Two small gearmotors on a prosthetic knee's damper need a lid against rain and mud. They stand upright on a flat mount, 12 mm across, 28 tall and 18 apart between centres, side by side. Take the mount's top face and the point midway between the motors as datum. Two M3 clearance holes go through the mount, 3.5 mm ahead and 3.5 behind. Each motor's lead comes out on its outer side, 25 mm up, and is already soldered when the lid goes on. The damper's barrel bulges to within 7 mm ahead of the motors' centre line, and the leg's shell passes more than 20 mm to each side. It shakes with every step. 500 a year, out of sight.

Nobody sees this lid, and 500 a year don't pay for a mould with such narrow walls, so it is sintered in nylon.

Each motor stands in its own 12.2 mm bore under a 1.2 mm roof. The leads are already on, so the slots for them, 3 mm wide, are open at the bottom: the hood slides straight down over motors and wires. Silicone under the hood and in the slots then keeps the water out.

The barrel is close, so the hood is set 0.5 mm back. Its front is 6.8 mm ahead of the motors' centres, 0.2 clear of the bulge. That leaves only 0.7 mm of wall there, against 1.7 at the back.

The two M3 screws press on a floor 3 mm thick between the motors and also hold the mount. Nylon creeps under their heads and every step shakes them, so their threads get thread locker. Their wells are open to front and back; at the front, only 0.4 mm of wall would be left.

The model, in build123d:

```python
"""Motor hood. Its slots are open below, so that it slides down over the motors and their leads.

The origin is the damper's lower pivot, with x ahead and z up; the brief's datum lies at x = -27, y = 0, z = 80.
"""

from build123d import *

X, Y, Z = Vector(1, 0, 0), Vector(0, 1, 0), Vector(0, 0, 1)
SIDES = (-1, 1)  # inner and outer side of the leg
CUT = Mode.SUBTRACT


def rectangle(u0, u1, v0, v1, *radius):
    return [(u0, v0, *radius), (u1, v0, *radius), (u1, v1, *radius), (u0, v1, *radius)]


VALVE_X = -27
VALVE_Y = 9
MOUNT_TOP = 80
MOTOR_D = 12
MOTOR_L = 28
MOUNT_SCREWS = [VALVE_X - 3.5, VALVE_X + 3.5]
HOOD_R, HOOD_TOP, HOOD_FLOOR, HOOD_WELL, MOTOR_LEAD_Z = 7.3, MOUNT_TOP + MOTOR_L + 1.5, 3, 5.8, MOUNT_TOP + MOTOR_L - 3


def across(axis, at=0):
    """The sketch plane across an axis: (y, z) across X, (x, z) across Y, (x, y) across Z."""
    return Plane.YZ.offset(at) if axis == X else Plane.XZ.offset(-at) if axis == Y else Plane.XY.offset(at)


def outline(corners, plane=Plane.XY):
    """A sketch through (u, v) corners; a third number rounds that corner."""
    with BuildSketch(plane) as sketch:
        Polygon(*(c[:2] for c in corners), align=None)
        for u, v, radius in (c for c in corners if len(c) > 2):
            fillet(sketch.vertices().sort_by_distance((u, v, 0))[0], radius)
    return sketch.sketch


def slab(corners, axis, start, end, mode=Mode.ADD):
    extrude(outline(corners, across(axis, start)), end - start, dir=axis, mode=mode)


def post(at, way, d, length, mode=Mode.ADD, d_end=None):
    """A cylinder, or with d_end a cone, from a point along a way."""
    with Locations(Plane(Vector(at), z_dir=way)):
        up = (Align.CENTER, Align.CENTER, Align.MIN)
        Cylinder(d / 2, length, align=up, mode=mode) if d_end is None else Cone(d / 2, d_end / 2, length, align=up, mode=mode)


with BuildPart() as hood:
    slab(rectangle(VALVE_X - HOOD_R - 0.5, VALVE_X + HOOD_R - 0.5, -VALVE_Y - HOOD_R, VALVE_Y + HOOD_R, HOOD_R - 0.6), Z, MOUNT_TOP, HOOD_TOP)
    chamfer(hood.edges().group_by(Axis.Z)[-1], 0.8)
    for s in SIDES:
        post((VALVE_X, s * VALVE_Y, MOUNT_TOP), Z, MOTOR_D + 0.2, MOTOR_L + 0.3, CUT)
        slab(rectangle(VALVE_X - 1.5, VALVE_X + 1.5, s * (VALVE_Y + 4), s * (VALVE_Y + HOOD_R + 1)), Z, MOUNT_TOP, MOTOR_LEAD_Z + 1.5, CUT)
    for s, x in zip(SIDES, MOUNT_SCREWS):
        post((x, 0, MOUNT_TOP), Z, 3.4, HOOD_FLOOR, CUT)
        post((x, 0, MOUNT_TOP + HOOD_FLOOR), Z, HOOD_WELL, MOTOR_L, CUT)
        slab(rectangle(x, x + s * HOOD_R, -HOOD_WELL / 2, HOOD_WELL / 2), Z, MOUNT_TOP + HOOD_FLOOR, HOOD_TOP, CUT)

result = hood.part
```
